Below the drawer of a 1:12 dollhouse bedside table, an apron joins the front legs. It is in full view and should suit a traditional piece. The workshop makes 5,000 tables a year, with one apron each.

Datum: floor level, at the legs' front faces.
- The legs' facing sides are 37 mm apart and flat from 42.5 mm up. The apron sets this gap, in which a 36.4 mm drawer box runs.
- Its front is flush with the legs.
- The drawer slides over it at 48.5 mm.
- A drawer floor 1.5 mm thick, with its upper face also at 48.5 mm, ends 1.65 mm behind the datum and needs support there.
- The closed drawer front covers the apron down to 46.5 mm; no gap may show there.
- Load: 8.3 N along its length, push or pull, from a shove at a foot.

Maple strip, 37 x 6 x 2.5 mm, with the grain along the span. The rebate, the arch and both ends are routed in one set-up, because the length decides how the drawer fits. Sanding and paint follow.

The full 6 mm of height is kept at the ends, where the glue is. After the rebate, each end has 13.5 mm², so 8.3 N gives 0.6 MPa.

Between the ends the lower edge is cut away by 3 mm in a flat arch with sloping sides, for the traditional look. The arch stops at 45.5 mm, 1 mm below the drawer front's lower edge, so no gap shows. Its corners have a 2 mm radius, which a small router cutter can follow.

A rebate 1 mm deep and 1.5 mm high along the upper rear edge takes the drawer floor and brings it level with the apron, so the drawer slides over without a step.

CAD program (FreeCAD, mm):

```python
"""Apron, front towards -Y.

The origin is at mid-span on the lower rear edge: 42.5 mm above the floor and 2.5 mm behind the legs' front faces.
"""

import math

import FreeCAD as App
import Part
from FreeCAD import Vector

WIDTH = 50
SIDE_OVERHANG = 1
LEG = 5.5
BLOCK_Z = 42.5
LEG_X = WIDTH / 2 - SIDE_OVERHANG - LEG / 2
SPAN_X = 2 * LEG_X - LEG
REBATE = 1  # for the drawer floor
RAIL_T = 2.5
FLOOR_Z, THIN = 48.5, 1.5  # face that the drawer slides on; stock of floor and box
ARCH_W, ARCH_SLOPE, ARCH_R = 26.5, 50, 2
ARCH_H = 3

height = FLOOR_Z - BLOCK_Z
arch_top = ARCH_W - 2 * ARCH_H / math.tan(math.radians(ARCH_SLOPE))

points = [
    Vector(x, 0, z)
    for x, z in [
        (-SPAN_X / 2, 0),
        (-ARCH_W / 2, 0),
        (-arch_top / 2, ARCH_H),
        (arch_top / 2, ARCH_H),
        (ARCH_W / 2, 0),
        (SPAN_X / 2, 0),
        (SPAN_X / 2, height),
        (-SPAN_X / 2, height),
    ]
]
apron = Part.Face(Part.makePolygon(points + points[:1])).extrude(Vector(0, -RAIL_T, 0))
arch_edges = [
    e
    for e in apron.Edges
    if abs(e.tangentAt(e.FirstParameter).y) > 0.99 and abs(e.CenterOfMass.x) < SPAN_X / 2 - 1
]
apron = apron.makeFillet(ARCH_R, arch_edges)

rebate = Part.makeBox(SPAN_X, REBATE, THIN, Vector(-SPAN_X / 2, -REBATE, height - THIN))

result = apron.cut(rebate)
Part.show(result)
```
